- Carries the rubber end stop of a swinging jib on the side of the crane's column.
- Datum: the column's axis, seen from above. The column is 150 mm square with 10 mm corner radii; the bracket is welded to its face at x = 75 mm.
- The stop's steel pad, 56 x 56 x 15 mm, is welded to the bracket's free end. The centre of its back lies at (139.3, 49.3) mm, and it faces 19 degrees from +x toward -y.
- A head plate lies 32 mm below the pad's centre height.
- A person pushing near the jib's end with 200 N loads the pad with 2 kN, square to its face.
- Indoors, painted with the column.
- One per crane, 40 a year.

The pad stands about 64 mm off the column and at an angle, so a flat plate lying level can reach it with one angled edge. That edge is 50 mm long and lies square to the push, so the 56 mm pad covers it and leaves room for the weld.

The foot runs from y = -10 to 62 mm. It ends before the column's corner radius begins at 65 mm, so the whole weld sits on flat wall. The push passes about 45 mm from the middle of this 72 mm foot. With 20 mm of thickness that gives 1,890 x 45 / 17,280 = 5 MPa of bending and 1 MPa of compression.

Centred on the pad, the plate clears the head plate below by 22 mm. It is laser cut from S235; the angle is in the outline, so nothing needs bending.

CAD program (CadQuery, mm):

```python
"""Bumper bracket. Carries the second pad on the column's side; its origin lies on the column's axis."""

import cadquery as cq

UPPER = 150
PIVOT = 150  # both slew axes stand on the column's diagonals
SLEW_ENDS = (180, 431)
BUMPER = 50
BUMPER_HEIGHT = 25
BUMPER_PAD_T = 15
BRACKET_T = 20
BRACKET_FOOT = (-10, 62)
BUMPER_LEVER = 185
RAIL_WIDTH = 70

jib = cq.Location((PIVOT, -PIVOT, 0), (0, 0, 1), SLEW_ENDS[1])
pad_y = RAIL_WIDTH / 2 + BUMPER_HEIGHT + BUMPER_PAD_T

nose = [(jib * cq.Location((BUMPER_LEVER + s * BUMPER / 2, pad_y, 0))).toTuple()[0][:2] for s in (-1, 1)]

result = (
    cq.Workplane("XY")
    .polyline([(UPPER / 2, BRACKET_FOOT[0]), *nose, (UPPER / 2, BRACKET_FOOT[1])])
    .close()
    .extrude(BRACKET_T)
)
```
